Two arm cylinders of a demolition robot share one piston. That makes 120 a year.

It runs in a honed steel bore of 63 mm at 180 bar, with oil on both sides. The rods are 30 and 35 mm thick. Both end in the same 20 mm tail, 35 mm long from the rod's shoulder: plain for the first 6.5 mm, then M20 x 1.5. A thin nut, 10 mm high, must also fit on the tail behind the piston.

The seals are bought. The piston seal is 63 x 52 and needs a groove 4.2 mm wide. An O-ring of 20 x 2 has to stop oil creeping along the tail.

The hardest pull is 43.4 kN, on the 30 mm rod, and it tries to draw the piston off the tail. There are thousands of strokes a week, and at full stroke the piston stops against the cylinder's head. A fitter needs some way to turn it when the seals are changed.

Ductile iron slides well in a honed steel bore, so the piston needs no guide rings and its rim can run at 62.9 mm. It is turned from continuously cast bar.

The tail leaves 35 - 10 = 25 mm beside the nut. I make the piston 24 mm long, which gives the rim the most guidance. The seal's groove, 52 mm at its floor, is in the middle, with nearly 10 mm of rim on each side.

The piston screws on to the tail and stops against the rod's shoulder. Its thread is 16 mm long. Its load is more than the rod's pull, because oil also gets in between the piston and the shoulder, as far as the O-ring. It pushes on the whole area round the tail: 18 x 3.14 / 4 x (63² - 20²) = 50,400 N. If the thread took all of that without the nut, the shear would be 50,400 / (3.14 x 20 x 16 / 2) = 100 MPa.

Beyond the thread, a plain 20.05 mm bore centres the piston on the tail. Right at the shoulder a counterbore, 23.2 mm wide and 2.7 deep, holds the O-ring pressed against the tail.

Two 4 mm holes in the back face take a pin spanner. The rim is chamfered 1 mm at both ends, so the piston enters the barrel easily.

The model, in build123d:

```python
"""Large piston. Its back face is on z = 0, and the rod's shoulder is at z = 24."""

import math
from collections import namedtuple
from build123d import *

Ram = namedtuple("Ram", "bore rod closed stroke")
RAM1 = Ram(63, 30, 435, 270)
PISTON_LENGTH = 24
ROD_TAIL = 20
PISTON_THREAD = 16
TAIL_RING_SEAT = (23.2, 2.7)
Lobe = namedtuple("Lobe", "centre r")


def polar(r, angle, origin=(0, 0)):
    return (origin[0] + r * math.cos(math.radians(angle)), origin[1] + r * math.sin(math.radians(angle)))


def bolt_circle(pcd, count, first=0, centre=(0, 0)):
    return [polar(pcd / 2, first + 360 * k / count, centre) for k in range(count)]


def outline(*nodes):
    """A face through corners (x, y), rounded corners (x, y, r) and Lobes, round which the edge wraps."""
    nodes = [(Vector(*n.centre), n.r, 0) if isinstance(n, Lobe) else (Vector(n[0], n[1]), 0, n[2] if len(n) > 2 else 0) for n in nodes]
    if sum(a[0].cross(b[0]).Z for a, b in zip(nodes, nodes[1:] + nodes[:1])) < -1e-6:
        nodes.reverse()
    lines = []
    for (a, ra, _), (b, rb, _) in zip(nodes, nodes[1:] + nodes[:1]):
        out = (b - a).normalized().rotate(Axis.Z, -math.degrees(math.acos((ra - rb) / (b - a).length)))
        lines.append([a + out * ra, b + out * rb, out.rotate(Axis.Z, 90)])
    for k, (_, _, r) in enumerate(nodes):
        back = r * math.tan(math.radians(lines[k - 1][2].get_angle(lines[k][2])) / 2)
        lines[k - 1][1] -= lines[k - 1][2] * back
        lines[k][0] += lines[k][2] * back
    edges = []
    for (start, end, way), (following, _, _) in zip(lines, lines[1:] + lines[:1]):
        edges.append(Edge.make_line(start, end))
        if (following - end).length > 1e-6:
            edges.append(Edge.make_tangent_arc(end, way, following))
    return Face(Wire(edges))


def half_section(*nodes):
    """The section of a turned piece, (diameter, z) or (diameter, z, chamfer), for a revolve about Z."""
    points, plain = [], [Vector(n[0] / 2, n[1]) for n in nodes]
    for k, node in enumerate(nodes):
        ways = [(plain[j % len(plain)] - plain[k]).normalized() * node[2] for j in (k - 1, k + 1)] if len(node) > 2 else [Vector()]
        points += [tuple(plain[k] + way)[:2] for way in ways]
    return Plane.XZ * outline(*points)


def rounds(d, z0, z1, points=((0, 0),), plane=Plane.XY, mode=Mode.ADD):
    add([Solid.make_cylinder(d / 2, z1 - z0, Plane(plane.from_local_coords((*p, z0)), plane.x_dir, plane.z_dir)) for p in points], mode=mode)


PISTON_SEAL = (5.5, 4.2)  # depth and width of the groove, ISO 7425-1
ram = RAM1

d, groove, a = ram.bore - 0.1, ram.bore - 2 * PISTON_SEAL[0], (PISTON_LENGTH - PISTON_SEAL[1]) / 2
seat, floor, pilot = TAIL_RING_SEAT[0], PISTON_LENGTH - TAIL_RING_SEAT[1], ROD_TAIL + 0.05
with BuildPart() as part:
    revolve(half_section((ROD_TAIL, 0), (d, 0, 1), (d, a), (groove, a), (groove, PISTON_LENGTH - a), (d, PISTON_LENGTH - a), (d, PISTON_LENGTH, 1),
                         (seat, PISTON_LENGTH, 0.4), (seat, floor), (pilot, floor), (pilot, PISTON_THREAD), (ROD_TAIL, PISTON_THREAD)), Axis.Z)
    rounds(4, 0, 4, bolt_circle(ram.bore - 10, 2), mode=Mode.SUBTRACT)  # for a pin spanner

result = part.part
```
